- First gear of a small toy drive: sits on the motor's shaft and turns a crown gear at right angles, 3:1.
- Datum: the crown gear's axis, measured along the motor's shaft.
- Shaft: 2 mm, knurled to 2.1 over the crests, from 1.4 to the motor's nose at 9.3.
- Crown gear: PA6, 24 teeth, module 0.5, 20° pressure angle. Its face teeth lie between 5.9 and 7; its disc is 2.7 away from the shaft's centre. Its hub fills the space up to 2.1.
- Speed 10,000 rpm; 6 mNm at stall, both directions.
- Light grease, indoor use. The gearbox is two cheeks with open edges, inside the toy's shells.
- 100,000 a year.

A 3:1 ratio against 24 teeth means 8 teeth. So few teeth are weak at the foot, so the profile is shifted outward by 0.25 module. That also sharpens the tips: with a full addendum the land would be only 0.1 mm wide. I cut the addendum to 0.85 module, which leaves about 0.24 mm, and the 5.1 mm tip circle clears the crown's disc by 0.15 mm.

Acetal, injection moulded, runs well against nylon. At stall the tooth force is 6 mNm / 2 mm = 3 N.

The crown's teeth are only 1.1 mm wide, but the pinion is 3.8 mm long, because the rest of its length grips the shaft. The 1.96 mm bore presses onto the knurl, with about 0.6 mm of plastic left under the tooth gaps. A 0.15 mm chamfer on the motor side guides it on.

The part in FreeCAD (millimetres):

```python
"""Motor pinion."""

import math
import FreeCAD as App
import Part
from FreeCAD import Vector

MODULE, PRESSURE, SHIFT, MOTOR_ADDENDUM, BACKLASH = 0.5, 20, 0.25, 0.85, 0.1
MOTOR_TEETH = 8
SHAFT_D = 2
MOTOR_PINION = (4.6, 8.4)


def involute(angle):
    return math.tan(angle) - angle


def half_tooth(teeth, shift, radius):
    """Half the angle that a tooth takes at a radius."""
    pressure = math.radians(PRESSURE)
    base = MODULE * teeth / 2 * math.cos(pressure)
    pitch_half = (math.pi / 2 + 2 * shift * math.tan(pressure) - BACKLASH / 2 / MODULE) / teeth
    return pitch_half + involute(pressure) - involute(math.acos(min(base / radius, 1)))


def gear_face(teeth, shift, addendum):
    """An involute gear's outline with one tooth on +X."""
    pitch = MODULE * teeth / 2
    root, tip = pitch + MODULE * (shift - addendum - 0.25), pitch + MODULE * (shift + addendum)
    start = max(root, pitch * math.cos(math.radians(PRESSURE)))
    middle = (start + tip) / 2

    def spot(r, side, n):
        angle = 2 * math.pi * n / teeth + side * half_tooth(teeth, shift, r)
        return Vector(r * math.cos(angle), r * math.sin(angle), 0)

    edges = []
    for k in range(teeth):
        if start > root:
            edges.append(Part.LineSegment(spot(root, -1, k), spot(start, -1, k)).toShape())
        edges.append(Part.Arc(spot(start, -1, k), spot(middle, -1, k), spot(tip, -1, k)).toShape())
        edges.append(Part.LineSegment(spot(tip, -1, k), spot(tip, 1, k)).toShape())
        edges.append(Part.Arc(spot(tip, 1, k), spot(middle, 1, k), spot(start, 1, k)).toShape())
        if start > root:
            edges.append(Part.LineSegment(spot(start, 1, k), spot(root, 1, k)).toShape())
        edges.append(Part.LineSegment(spot(root, 1, k), spot(root, -1, k + 1)).toShape())
    return Part.Face(Part.Wire(edges))


def spur(teeth, shift, z0, z1, addendum):
    face = gear_face(teeth, shift, addendum)
    face.translate(Vector(0, 0, z0))
    return face.extrude(Vector(0, 0, z1 - z0))


part = spur(MOTOR_TEETH, SHIFT, *MOTOR_PINION, MOTOR_ADDENDUM)
part = part.cut(Part.makeCylinder((SHAFT_D - 0.04) / 2, 10))

# the bore's upper rim is the only full circle at the top
rim = [e for e in part.Edges
       if len(e.Vertexes) == 1 and abs(e.CenterOfMass.z - MOTOR_PINION[1]) < 1e-4]
part = part.makeChamfer(0.15, rim)

result = part
Part.show(result)
```
